- Holds one M2.5 pan-head screw (head 5.0 mm) by suction on the point of a turning bit, and slides back as the screw goes in.
- Datum: the upper face of the guide that it slides in, on the bit's axis. Up is plus.
- Guide: bore 7.00 mm, from 0 down to -14. It also stops the piece from falling out.
- Bit: 3.96 mm in diameter, point at -45. At rest the piece must reach 5 mm past the point; pushed back, the point must stand out 3 mm.
- Chamber above the guide: 11 mm bore, ceiling at +21. The ceiling is the upper stop.
- Spring: 8.8 mm inside, 10 mm outside, from the ceiling down to +2. It pushes with 1.8 to 3.5 N.
- Suction: 0.6 bar at most. Two shifts of sliding on hard anodised aluminium.
- 100 a year.

Everything here is round and on one axis, so the nozzle is turned. Its thin lip meets screws and work all day, so I choose 420 stainless, hardened and passivated.

The tip lies at -50, 5 mm past the bit. The bore there is 5.2 mm, 0.1 mm a side round the screw's head: close enough to hold suction and keep the screw upright. It runs 26 mm deep and is 4.9 mm above that, which leaves 0.47 mm round the bit for air.

The shank is 6.95 mm in the 7.00 mm guide. Over the last 3 mm it tapers to 6.2 mm, which leaves a 0.5 mm lip.

A collar, 10.5 mm across and 2 mm thick, rests on the guide and carries the spring. Above it a 7.8 mm neck keeps the spring central. The neck ends at +13, so it meets the ceiling after 8 mm. That is the 5 mm to the bit's point plus the 3 mm beyond.

The part in FreeCAD (millimetres):

```python
"""Nozzle."""

import FreeCAD as App
import Part
from FreeCAD import Vector

CHAMBER_ROOM = 28
CAP_SPIGOT = 7
NOZZLE_D, NOZZLE_BORE, NOZZLE_L, NOZZLE_COLLAR, NOZZLE_TRAVEL = 7, 5.2, 50, 2, 8  # for M2.5 pan heads
NOZZLE_STEP = (4.9, -24)


def turned(*points):
    """Revolves a half section of (diameter, z) about z."""
    half = [Vector(d / 2, 0, z) for d, z in points]
    face = Part.Face(Part.makePolygon(half + half[:1]))
    return face.revolve(Vector(0, 0, 0), Vector(0, 0, 1), 360)


NOZZLE_TOP = CHAMBER_ROOM - CAP_SPIGOT - NOZZLE_TRAVEL
NOZZLE_SIDE = [(6.2, -NOZZLE_L), (NOZZLE_D - 0.05, 3 - NOZZLE_L), (NOZZLE_D - 0.05, 0), (10.5, 0), (10.5, NOZZLE_COLLAR), (7.8, NOZZLE_COLLAR), (7.8, NOZZLE_TOP)]

nozzle = turned((NOZZLE_BORE, -NOZZLE_L), *NOZZLE_SIDE, (NOZZLE_STEP[0], NOZZLE_TOP), NOZZLE_STEP, (NOZZLE_BORE, NOZZLE_STEP[1]))

result = nozzle
Part.show(result)
```
